The film carriage of a wrapping robot hangs on a trolley that climbs the mast. This part joins the two and closes the carriage behind its driven rollers. Datum: the trolley's face, the mast's centreline, and the top of the carriage's base plate.

- Base and top plate are 540 apart, and reach from 85 left to 176 right.
- Two studs at 35 each side, 394 up: neck 12, head 20, underside of the head 5.5 from the trolley. The carriage must hang on them before it is screwed.
- Four M8 screws at 40 left and 2 right, 104 and 294 up.
- A 22 mm connector at 25 right, 479 up.
- Two 70 mm rollers turn at 128 out, 48 right, and at 55 out, 124 right. No hand may reach them from behind or from either rear corner. Farther out, other guards take over: from 61 out on the left, and from 71 out on the right. The right one stands farther in, its outer face at 160.5 right, and the film leaves between it and this part.
- Load: up to 765 N, 160 out.
- 200 a year.

One folded sheet can be both the bracket and the guard. It is 5 mm S235, laser-cut and folded into a channel 540 high, then welded to the base and coated. Its closed web covers the rollers from behind. The right flange runs 66 mm out, past the fast roller's axis, and the left one 59. On the left that leaves 2 mm to the next guard. On the right it leaves 5 mm outward and 10.5 across, so the film's way out is 12 mm wide: too narrow for a hand, but a fingertip can touch the fast roller there. The roller turns toward that guard's edge, which is only 2.5 mm from it, too little to draw the finger in.

Five millimetres fits under the studs' heads with 0.5 to spare. Each keyhole has a 22 mm opening for the head and a 12.4 slot above it. The carriage is offered up 18 mm high and lowered, and then one person can fit the screws with both hands free.

The load tips the carriage with 765 N x 0.16 m = 122 N m. Over the 190 mm between the rows of screws that is 640 N, or 320 N for each upper M8.

The connector has a 22.3 hole. The left flange is plain: nothing on the carriage needs an opening there, and a guard should have no needless ones.

The model, in build123d:

```python
"""Carriage back. x runs out from the mast, y to the right from its centreline, z up; the trolley's face is at x = 150, the top of the base plate at z = 506."""

from math import radians, sqrt, tan
from build123d import *

UP = (0, 0, 1)
REAR = (1, 0, 0)
SIDES = (-1, 1)
CUT = Mode.SUBTRACT
CLEAR = {3: 3.4, 4: 4.5, 5: 5.5, 6: 6.6, 8: 9, 10: 11, 12: 13}  # ISO 273 clearance holes
PANEL_HOLE = 22.3  # IEC 60947-5-1 buttons and lamps
HANG_SCREWS, PLUG_AT = [(y, z) for y in (-40, 2) for z in (610, 800)], (25, 985)  # y, z; the screws go in from inside the channel
HANG_STUDS, STUD, STUD_DROP = [(s * 35, 900) for s in SIDES], (8, 12, 20), 18  # the carriage hangs on them by keyholes; spigot, neck, head
CAR_X = (150, 360)
CAR_Y = (-85, 176)
CAR_Z = (506, 1046)
BACK_T = 5
POST_X = 209
SLOW_AT = (278, 48)
RETURN_X = 216


def at(point, z=UP, x=None):
    """The place of a piece whose own z runs along z."""
    return Location(Plane(origin=point, z_dir=z, x_dir=x))


def holes(d, way, centres, length=24):
    """Through holes; a tapped one has its thread's diameter."""
    with Locations(*[at(centre, way) for centre in centres]):
        Cylinder(d / 2, length, mode=CUT)


def slot(place, length, width, depth=24):
    with BuildSketch(Plane(place)) as shape:
        SlotOverall(length, width)
    extrude(shape.sketch, amount=depth / 2, both=True, mode=CUT)


def folded(t, r, inside, facets, reliefs=(), relief_r=3):
    """Folded sheet from its outer facets, each (the facet it is folded from, corners). The metal lies toward `inside` of the first. Other edges that meet are seams; reliefs are corners where folds meet."""
    rings = [[Vector(c) for c in corners] for _, corners in facets]
    sides = lambda ring: list(zip(ring, ring[1:] + ring[:1]))
    normal = lambda ring: sum((a.cross(b) for a, b in sides(ring)), Vector()).normalized()
    shares = lambda ring, a, b: any((p - a).length + (q - b).length < 0.01 for p, q in sides(ring))
    for ring, (parent, _) in zip(rings, facets):
        if normal(ring).dot(Vector(inside) - ring[0]) > 0 if parent is None else any(shares(rings[parent], a, b) for a, b in sides(ring)):
            ring.reverse()
    normals, trimmed, folds, solids = [normal(ring) for ring in rings], [], [], []
    for i, (ring, n) in enumerate(zip(rings, normals)):
        lines = []
        for k, (a, b) in enumerate(sides(ring)):
            along, back = (b - a).normalized(), 0
            for j in [j for j, other in enumerate(rings) if shares(other, b, a)]:
                half, convex = tan(radians(n.get_angle(normals[j])) / 2), n.cross(normals[j]).dot(along) > 0
                back = (r + t * convex) * half if i == facets[j][0] or j == facets[i][0] else t * convex * half + 0.25
                if j == facets[i][0]:
                    folds.append((i, k, j, next(m for m, (p, _) in enumerate(sides(rings[j])) if (p - b).length < 0.01), along, convex))
            lines.append((a + n.cross(along) * back, along))
        trimmed.append([p + u * ((q - p).cross(v).dot(n) / u.cross(v).dot(n)) for (p, u), (q, v) in zip(lines[-1:] + lines, lines)])
        solids.append(Solid.extrude(Face(Wire.make_polygon(trimmed[-1])), -n * t))
        for corner in reliefs:
            solids[-1] = solids[-1].cut(Solid.make_cylinder(relief_r, 4 * t, Plane(Vector(corner) - n * 2 * t, z_dir=n))).solid()
    for i, k, j, m, along, convex in folds:
        (a, b), (c, d) = sides(trimmed[i])[k], sides(trimmed[j])[m]
        start, end = max(a.dot(along), d.dot(along)), min(b.dot(along), c.dot(along))
        for corner in map(Vector, reliefs):
            aside, place = (corner - a).cross(along).length, corner.dot(along)
            if aside < relief_r:
                clear = sqrt(relief_r ** 2 - aside ** 2)
                start, end = (max(start, place + clear), end) if place < (start + end) / 2 else (start, min(end, place - clear))
        centre = a + along * (start - a.dot(along)) + normals[i] * (-r - t if convex else r)
        ways = [w * (1 if convex else -1) for w in (normals[i], (normals[i] + normals[j]).normalized(), normals[j])]
        inner, outer = ([centre + w * radius for w in ways] for radius in (r, r + t))
        rim = [Edge.make_three_point_arc(*inner), Edge.make_line(inner[2], outer[2]), Edge.make_three_point_arc(*outer[::-1]), Edge.make_line(outer[0], inner[0])]
        solids.append(Solid.extrude(Face(Wire(rim)), along * (end - start)))
    add(solids[0].fuse(*solids[1:]).clean())


def strip(t, r, inside, path, across):
    """Sheet that is folded along a path of points, and is as wide as the vector `across`."""
    path, across = [Vector(p) for p in path], Vector(across)
    folded(t, r, inside, [(k - 1 if k else None, [a, b, b + across, a + across]) for k, (a, b) in enumerate(zip(path, path[1:]))])


x, (y0, y1), (z0, z1) = CAR_X[0], CAR_Y, CAR_Z
with BuildPart() as back:
    strip(BACK_T, BACK_T, (*SLOW_AT, 0), [(RETURN_X, y1, z0), (x, y1, z0), (x, y0, z0), (POST_X, y0, z0)], (0, 0, z1 - z0))
    holes(CLEAR[8], REAR, [(x, y, z) for y, z in HANG_SCREWS], 12)
    holes(PANEL_HOLE, REAR, [(x, *PLUG_AT)], 12)
    for y, z in HANG_STUDS:  # keyholes
        holes(STUD[2] + 2, REAR, [(x, y, z - STUD_DROP)], 12)
        slot(at((x, y, z - STUD_DROP / 2 - 0.2), REAR, UP), STUD_DROP + STUD[1] + 0.4, STUD[1] + 0.4, 12)

result = back.part
```
